A balance checks itself with a built-in weight. This part holds the weight up, and lowers it onto a seat when a cam turns. Datum: the pan's axis, y to the rear, z from the bench.

The weight is a disc with a flat underside from 38 to 46 across, parked at z 72. Below the flat, a cone 2 deep centres it. It comes to rest 2 lower, and your part must then be free of it. Your part turns on a 3 mm pin at y -60, z 63, between fixed cheeks with inner faces at x ±25 that end at y -24, z 69. The cam, 9 across and 1 eccentric, turns about y -33, z 65, from x -22.5 to -16.5. A switch below (-22, -80) senses the parked position. Screw heads at (±15, 1) and (±15, 11) reach z 63.8. The weight and its retaining spring press with up to 6 N. 3,000 a year.

The pin lies lower than the weight, so I use a flat plate with two ears bent down to it: 1.5 mm stainless 304, laser cut, bent, then drilled in a jig so that both ears line up.

The front is a ring, 49 mm outside with a 39 mm hole. The weight's cone drops into the hole with 0.5 mm of play, and its flat rests on the rim. The cam's 2 mm stroke acts 27 mm from the pin, which turns the plate by 4.2 degrees. At the weight's near edge, 37 mm from the pin, it sinks 2.7 mm, 0.7 mm more than the weight does. Over the screw heads 1.4 mm remains.

The ears are 49 mm across, so they guide the plate closely between the cheeks. Between the ears and the ring it is 46 mm wide, because it dips between the cheeks there and must not rub. The tail reaches back over the switch.

CAD program (OpenSCAD, mm):

```openscad
// Lift.

$fn = 96;
eps = 0.01;

WEIGHT_Z = 72;
LIFT_T = 1.5;
LIFT_HALF = 24.5;
LIFT_PIVOT = [-60, 63];  // y, z
LIFT_TAIL = -83;
LIFT_ARM = 23;  // ahead of its ears the lift is narrower, and sinks between the cheeks wherever it sits on its pin
CHEEK_X = 25;
PIN_D = 3;
LIFT_Z = WEIGHT_Z - LIFT_T;

EAR_W = 12;
EAR_END = LIFT_PIVOT[1] - 5;

y = LIFT_PIVOT[0];
z = LIFT_PIVOT[1];
inner = LIFT_HALF - LIFT_T;

module slot(length, width) {
    hull()
        for (s = [-1, 1])
            translate([s * (length - width) / 2, 0]) circle(d = width);
}

module lift_outline() {
    tail = y + EAR_W / 2 + 1 - LIFT_TAIL;
    corner = 2;

    // arm
    translate([-LIFT_ARM, LIFT_TAIL + corner])
        square([2 * LIFT_ARM, -LIFT_TAIL - corner]);

    // wide tail, rounded at its end
    hull() {
        translate([-LIFT_HALF, LIFT_TAIL + corner])
            square([2 * LIFT_HALF, tail - corner]);
        for (s = [-1, 1])
            translate([s * (LIFT_HALF - corner), LIFT_TAIL + corner])
                circle(corner);
    }

    // ring
    circle(LIFT_HALF, $fn = 192);
}

// The lift's flat top, with reliefs beside its ears.
module lift_top() {
    translate([0, 0, LIFT_Z])
        linear_extrude(LIFT_T)
            difference() {
                lift_outline();
                circle(19.5, $fn = 192);

                // window
                translate([0, y + 6])
                    offset(r = 4) square([24 - 2 * 4, 44 - 2 * 4], center = true);

                // reliefs
                for (sx = [-1, 1], sy = [-1, 1])
                    translate([sx * LIFT_HALF, y + sy * (EAR_W + 2) / 2])
                        slot(10, 2);

                // room in the flat top for the bends
                for (s = [-1, 1])
                    translate([s * (inner - LIFT_T + LIFT_HALF) / 2, y])
                        square([2 * LIFT_T + 2 * eps, EAR_W + 2 * eps], center = true);
            }
}

// an upright section with its two top corners rounded
module arch(half, bottom, top, r) {
    hull() {
        translate([-half, bottom]) square([2 * half, top - r - bottom]);
        for (s = [-1, 1])
            translate([s * (half - r), top - r]) circle(r);
    }
}

// the ears, bent down from the top
module ears() {
    translate([0, y, 0])
        rotate([90, 0, 0])
            linear_extrude(EAR_W, center = true)
                difference() {
                    arch(LIFT_HALF, EAR_END, WEIGHT_Z, 2 * LIFT_T);
                    arch(inner, EAR_END - eps, LIFT_Z, LIFT_T);
                    translate([-15, EAR_END - eps])
                        square([30, WEIGHT_Z - EAR_END + 2 * eps]);
                }
}

module pin() {
    translate([0, y, z])
        rotate([0, 90, 0])
            cylinder(d = PIN_D + 0.1, h = 2 * CHEEK_X, center = true);
}

difference() {
    union() {
        lift_top();
        ears();
    }
    pin();
}
```
